Two white ABS shells 4 mm thick form the cover of a robot's elbow, and this part joins them behind the open seam between them and shows dark in it. In the rim's plane (x along the arm, y up), the shells' outer faces are a rear wall from (−634, −262) to (−618, 316) leaning in 4°, and front walls from (270, −242) over (364, 56) to (302, 314) leaning 25° and 27°; the top is a 4 m dome, 260 mm high at (−100, 40), with edges rounded to 32 mm. The seam runs from y = 40 to 60 and widens toward the rear to −22 to 92; the lower shell, about 2.5 kg, has only one screw of its own, the hall varies from 5 to 40 °C, and 40 are needed a year.

The liner must touch both shells all along the seam, so it takes the shape of their inner face: the same form, set in by the 4 mm skin. I form it in ABS like the shells. It then swells with them in the heat, and one adhesive suits both sides.

It is a band from y = −55 to 125, which runs up one end wall, across the dome and down the other. Where the seam is widest, this leaves a lap of 33 mm on each shell for the glue. Along the narrow part of the seam the lap is 65 mm or more. That makes the two shells one cover, and the lower one no longer hangs on its single screw.

At 3 mm it is thinner than the shells, since it is backed by them everywhere but in the seam. The sheet is dark right through, so the seam needs no paint. After forming, its rim is trimmed and two straight cuts make the band.

CAD program (CadQuery, mm):

```python
"""Elbow liner. Is glued behind the seam, and makes the two white shells one cover."""

import math
import cadquery as cq

SKIN = 4
RIM = [(-634, -262), (270, -242), (364, 56), (302, 314), (-618, 316)]
DRAFTS = (13, 25, 27, 12, 4)
HEIGHT = 260
CORNER = 32
CROWN = (-100, 40, 4000)  # x, y and radius of a domed top
LINER_Z = (-55, 125)
LINER_T = 3


def brick(x, y, z):
    return (
        cq.Workplane("XY", origin=(x[0], y[0], z[0]))
        .box(x[1] - x[0], y[1] - y[0], z[1] - z[0], centered=False)
    )


def walls_of(inside=0):
    """The planes of a formed shell's walls; their normals point outward."""
    planes = []
    for a, b, draft in zip(RIM, RIM[1:] + RIM[:1], DRAFTS):
        along = (cq.Vector(*b) - cq.Vector(*a)).normalized()
        lean = math.radians(draft)
        normal = cq.Vector(along.y * math.cos(lean), -along.x * math.cos(lean), math.sin(lean))
        planes.append(cq.Plane(cq.Vector(*a) - normal * inside, along, normal))
    return planes


def tub(inside=0):
    """The solid inside a shell's face, so far in; it runs on below z = 0."""
    past = 2 * CORNER
    solid = brick((-900, 1100), (-700, 700), (-past, HEIGHT - inside + 1))
    for wall in walls_of(inside):
        solid = solid.cut(cq.Workplane(wall).rect(5000, 5000).extrude(3000))
    x, y, r = CROWN
    dome = cq.Workplane(cq.Plane((x, y, HEIGHT - r), (0, 0, -1), (0, 1, 0))).sphere(r - inside)
    return solid.intersect(dome).edges("not <Z").fillet(CORNER - inside)


result = (
    tub(SKIN)
    .cut(tub(SKIN + LINER_T))
    .intersect(brick((-900, 1100), LINER_Z, (0, HEIGHT + 10)))
)
```
